Inside the rear of a milling spindle, loose wires must never touch what turns. Heights are from the rear support's face; angles run clockwise from the top, seen from the tool.
- Turning parts: up to 65 mm across. A fixed cylinder, 74 mm across, begins at height 44.
- Support: flat from 94 to 118 mm across, with M3 threads on a 108 mm circle at 42, 228 and 340 degrees.
- Sensor brackets at 72, 97 and 122 degrees, 15 wide and 39 high, reaching radius 58.5. They must stay open to a hatch at 90 degrees. Each sensor has a 2.5 mm cable, to be held above it.
- Encoder head at 165 degrees: 30 wide, 17 high, radius 33 to 57.
- Bundles for 3.6 mm cable ties: signal 5.6 mm at 210 degrees, phases 8.2 at 310, power 9.4 at 350.
- Housing bore: 124 mm.
- 300 a year; no tool budget.

The guard needs a wall, a shelf and six tie points that face different ways. Without a mould, printing it in PA12 powder gives all of that in one piece, and the plastic doesn't chafe or short the wires.

The wall is a tube of 77 mm bore, 3 mm thick, 6 mm clear of the largest turning part. It overlaps the cylinder by 4 mm, with a gap of 1.5 mm, too narrow for a sensor cable.

From 55 to 143 degrees the wall is open below a height of 45 mm, so the sensors can be reached from the hatch. A shelf above them, rounded where the cables pass, reaches out to 106 mm across and keeps the cables from what turns. Below 18 mm the opening runs on, 1 mm clear of the encoder head.

Each tie passes under a small bridge, through a slot of 2.2 x 5 mm. Three feet reach out over the recess to the support's threads.

The part in CadQuery (millimetres):

```python
"""Cable guard. Its wall stands between the wires and what turns; where it is open for the sensors, its shelf keeps their slack behind it."""

import cadquery as cq

CAP = {2.5: (4.5, 2, 2.9, 5), 3: (5.5, 2.5, 3.4, 6), 4: (7, 3, 4.5, 7.5),  # ISO 4762: head, key, hole, counterbore
       5: (8.5, 4, 5.5, 9.5), 6: (10, 5, 6.6, 10.5), 8: (13, 6, 9, 14.5)}
SENSORS = [72, 97, 122]  # released, clamped, no tool
ENCODER_ANGLE = 165
ENCODER_W = 30
ENCODER_H = 17
DECK_CIRCLE = 108
DECK_D = 118
GUARD_BORE, GUARD_T, GUARD_H, GUARD_FEET = 77, 3, 48, [228, 340, 42]
GUARD_WINDOW, SHELF_ARC, SHELF_D = (55, 88), (55, 93), 106  # arcs: from, through
BRIDGE, BRIDGE_ROOF, TIE_SLOT = (5, 9), 1.8, (2.2, 5)  # across and along the wires; the slot under the roof takes ties to 3.6 wide
WALL_TIES = [(310, 22, 4, 90), (350, 24, 4, 90), (210, 14, 8, 80)]  # phases, power, signal: angle, over the deck, off the wall, lean
SHELF_CIRCLE, SHELF_TIE_AT, SHELF_TIE_H = 96, 19, 4  # a tie so many degrees past each sensor

ORIGIN, X, Z = (0, 0, 0), (1, 0, 0), (0, 0, 1)


def sector(start, arc, z, height):
    return (
        cq.Workplane("XZ")
        .moveTo(GUARD_BORE / 2, z)
        .rect((SHELF_D - GUARD_BORE) / 2, height, centered=False)
        .revolve(arc, (0, 0, 0), (0, 1, 0))
        .rotate(ORIGIN, Z, start)
    )


WALL_BRIDGES = [
    (cq.Location(ORIGIN, Z, a) * cq.Location((GUARD_BORE / 2 + GUARD_T + high, 0, z), X, -lean), high)
    for a, z, high, lean in WALL_TIES
]
SHELF_BRIDGES = [
    (
        cq.Location(ORIGIN, Z, a + SHELF_TIE_AT)
        * cq.Location((SHELF_CIRCLE / 2, 0, GUARD_H + SHELF_TIE_H), X, -90)
        * cq.Location(ORIGIN, Z, -90),
        SHELF_TIE_H,
    )
    for a in SENSORS
]

guard = (
    cq.Workplane("XY")
    .circle(GUARD_BORE / 2 + GUARD_T)
    .circle(GUARD_BORE / 2)
    .extrude(GUARD_H)
    .cut(sector(*GUARD_WINDOW, 0, GUARD_H - GUARD_T))
    .union(sector(*SHELF_ARC, GUARD_H - GUARD_T, GUARD_T))
    .edges(cq.selectors.RadiusNthSelector(-1))
    .fillet(1)
)

encoder = (
    cq.Workplane("XY")
    .box(ENCODER_W, ENCODER_W + 2, ENCODER_H + 1, centered=(True, True, False))
    .translate((GUARD_BORE / 2, 0, 0))
    .rotate(ORIGIN, Z, ENCODER_ANGLE)
)
guard = guard.cut(encoder)

# Feet with their screw holes
foot = (
    cq.Workplane("XY")
    .moveTo((GUARD_BORE + GUARD_T) / 2, -9 / 2)
    .rect((DECK_D - GUARD_BORE) / 2 - GUARD_T, 9, centered=False)
    .moveTo(DECK_CIRCLE / 2, 0)
    .circle(CAP[3][2] / 2)
    .extrude(GUARD_T)
)
for angle in GUARD_FEET:
    guard = guard.union(foot.rotate(ORIGIN, Z, angle))

under = (False, True, True)
for roof, high in WALL_BRIDGES + SHELF_BRIDGES:
    base = cq.Plane(roof * cq.Location((-high - 1, 0, 0)))
    floor = cq.Plane(roof * cq.Location((-BRIDGE_ROOF - TIE_SLOT[0], 0, 0)))
    guard = guard.union(cq.Workplane(base).box(high + 1, *BRIDGE, centered=under))
    guard = guard.cut(cq.Workplane(floor).box(TIE_SLOT[0], BRIDGE[0], TIE_SLOT[1], centered=under))

result = guard
```
